- Job: the drum of a toy rover's wheel, between its hub and two rubber tyres.
- Datum: a point on the wheel's axis; heights run outward from it.
- Hub: enters from the inner side. Its outside tapers from 7.65 mm radius at −10.7 to 7.5 mm at +4.3. There springy fingers step out to a barb of 7.95 mm radius and end at +5.7. A flange of 9.4 mm radius stops the drum at −10.7.
- Tyres: O-rings 32 x 3 mm, in planes at −0.5 and +18.5. The wheel measures 39 mm over them.
- Load: up to 10.5 N on one wheel, when a hand presses on a corner of the rover.
- A child tugs wheels off their axles at 8.5 N; the drum must stay on its hub.
- Fitted by hand, without glue. Indoor floors.
- 120,000 a year.

With 120,000 a year and a snap to form, the drum is injection moulded in PP.

The bore follows the hub's taper with 0.1 mm of play. At +4.1 it opens into a ledge, where the barb catches by 0.35 mm. I estimate that this lets go at about 35 N, well above the 8.5 N tug.

The tyre grooves have a floor of 33 mm diameter, so a 32 mm ring is stretched 3% and stays put. Slides form the grooves.

A solid drum would be heavy and would sink as it cools. The outer side therefore opens as a trumpet, from 8.8 mm radius at the throat to 16.5 mm at the mouth. From the inner side ten pockets follow the trumpet's back. The spokes between them, 2.4 mm thick at the open side, tie the rim to the boss, and 1.8 mm of wall remains under the inner groove. Five pairs of fine ribs run down the trumpet.

CAD program (FreeCAD, mm):

```python
"""Wheel. A drum and a trumpet that meet at the mouth, with spokes between them and a boss for the hub."""

import math

import FreeCAD as App
import Part
from FreeCAD import Vector

DRAFT = 1
FINE_DRAFT = 0.6
ROOT_ROUND = 0.4
TYRE_BORE, TYRE_CORD, TYRE_AT = 33, 3, (-0.5, 18.5)  # O-ring 32 x 3, drawn as stretched 3% into its groove
TYRE_R = (TYRE_BORE + TYRE_CORD) / 2
DRUM_R, LIP_R, DRUM_IN, DRUM_OUT, DRUM_ROUND = 17.2, 17.7, -3, 21.3, 0.7
RIM_R, WEB_AT, BOSS_R, BOSS_ROUND = 15, -1.5, (8.9, 9.3), 0.8
THROAT_AT = 5.7
LEDGE_AT = 4.1  # where the hub's barb catches
TRUMPET = [(16.5, DRUM_OUT), (13.8, 18.5), (11.8, 15), (10.3, 11.3), (9.3, 8), (8.8, THROAT_AT)]
RIB_CREST = [(16.3, 21), (13, 18.6), (11, 15), (9.7, 11.3), (8.9, 8), (8.5, THROAT_AT)]
POCKET_R = (10.6, 14.7)
POCKET_FLOOR = [(10.9, 7.5), (11.9, 11.5), (13.5, 15.5), (14.5, 15.5)]  # follows the trumpet
RIB_PAIRS, RIB_SPREAD, RIB_W, RIB_ROOT, SPOKE_W = 5, 26, 0.9, 0.4, 2.4
HUB_SHOULDER = -10.7
HUB_R, HUB_PLAY = (7.65, 7.5), 0.1  # the taper of the hub's outside, and the play round it
BARB = 0.45
LEAD_IN = 0.3
RIB_ANGLES = [360 * k / RIB_PAIRS + side * RIB_SPREAD / 2 for k in range(RIB_PAIRS) for side in (-1, 1)]
BARB_R = HUB_R[1] + BARB
AXIS = Vector(0, 0, 1)


def vanes(level, width, way):
    """Ten drafted blades in pairs round the axis: `width` thick at that level, and thicker as they run that way along z."""
    length = DRUM_OUT - WEB_AT
    middle = sum(POCKET_R) / 2
    ends = []
    for z, growth in ((level, 0), (level + way * length, length * math.tan(math.radians(FINE_DRAFT)))):
        x, y = BOSS_R[1] / 2 + growth, width / 2 + growth
        ends.append(Part.makePolygon([Vector(middle + i * x, j * y, z)
                                      for i, j in ((-1, -1), (1, -1), (1, 1), (-1, 1), (-1, -1))]))
    blade = Part.makeLoft(ends, True, True)
    return [blade.rotated(Vector(), AXIS, angle) for angle in RIB_ANGLES]


def spline(points):
    """A smooth edge through (r, z) points."""
    curve = Part.BSplineCurve()
    curve.interpolate([Vector(r, 0, z) for r, z in points])
    return curve.toShape()


def polyline(corners):
    """Straight edges through (r, z) corners; a third number is the radius that rounds the corner."""
    points = [Vector(c[0], 0, c[1]) for c in corners]
    edges, start = [], points[0]
    for k in range(1, len(points) - 1):
        corner = points[k]
        if len(corners[k]) == 3:
            radius = corners[k][2]
            back = (points[k - 1] - corner).normalize()
            ahead = (points[k + 1] - corner).normalize()
            half = back.getAngle(ahead) / 2
            setback = radius / math.tan(half)
            first, last = corner + back * setback, corner + ahead * setback
            middle = corner + (back + ahead).normalize() * (radius / math.sin(half) - radius)
            edges.append(Part.LineSegment(start, first).toShape())
            edges.append(Part.Arc(first, middle, last).toShape())
            start = last
        else:
            edges.append(Part.LineSegment(start, corner).toShape())
            start = corner
    edges.append(Part.LineSegment(start, points[-1]).toShape())
    return edges


def turned(edges):
    """The solid of revolution of a closed profile."""
    return Part.Face(Part.Wire(edges)).revolve(Vector(), AXIS, 360)


bore, socket = [r + HUB_PLAY for r in HUB_R], BARB_R + 2 * HUB_PLAY
spokes, blades = vanes(WEB_AT, SPOKE_W, 1), vanes(DRUM_OUT, RIB_W, -1)

pockets = turned(polyline(
    [(POCKET_R[0], WEB_AT), (POCKET_R[1], WEB_AT)]
    + [(r, z, ROOT_ROUND) for r, z in POCKET_FLOOR[:1:-1]]
    + POCKET_FLOOR[1::-1]
    + [(POCKET_R[0], WEB_AT)]))
pockets = pockets.rotated(Vector(), AXIS, RIB_ANGLES[0])  # the seam lies in a spoke, so no pocket wall is split
pockets = pockets.cut(spokes)

ribs = turned([spline(RIB_CREST)] + polyline(
    [RIB_CREST[-1]]
    + [(r + RIB_ROOT, z - RIB_ROOT) for r, z in TRUMPET[:0:-1]]
    + [(RIB_CREST[0][0], RIB_CREST[0][1] - RIB_ROOT), RIB_CREST[0]]))
ribs = ribs.common(Part.makeCompound(blades))

wheel = turned([spline(TRUMPET)] + polyline([
    TRUMPET[-1], (socket, THROAT_AT), (socket, LEDGE_AT), (bore[1], LEDGE_AT),
    (bore[0], HUB_SHOULDER + 2 * LEAD_IN), (bore[0] + LEAD_IN, HUB_SHOULDER), (BOSS_R[0], HUB_SHOULDER), (BOSS_R[1], WEB_AT, BOSS_ROUND),
    (RIM_R, WEB_AT), (RIM_R + (WEB_AT - DRUM_IN) * math.tan(math.radians(DRAFT)), DRUM_IN), (LIP_R, DRUM_IN, DRUM_ROUND), (LIP_R, TYRE_AT[0]), (DRUM_R, TYRE_AT[0]),
    (DRUM_R, TYRE_AT[1]), (LIP_R, TYRE_AT[1]), (LIP_R, DRUM_OUT, DRUM_ROUND), TRUMPET[0]]))
wheel = wheel.cut([Part.makeTorus(TYRE_R, TYRE_CORD / 2, Vector(0, 0, z)) for z in TYRE_AT])
wheel = wheel.fuse(ribs.Solids)
wheel = wheel.cut(pockets.Solids)

result = wheel
Part.show(result)
```
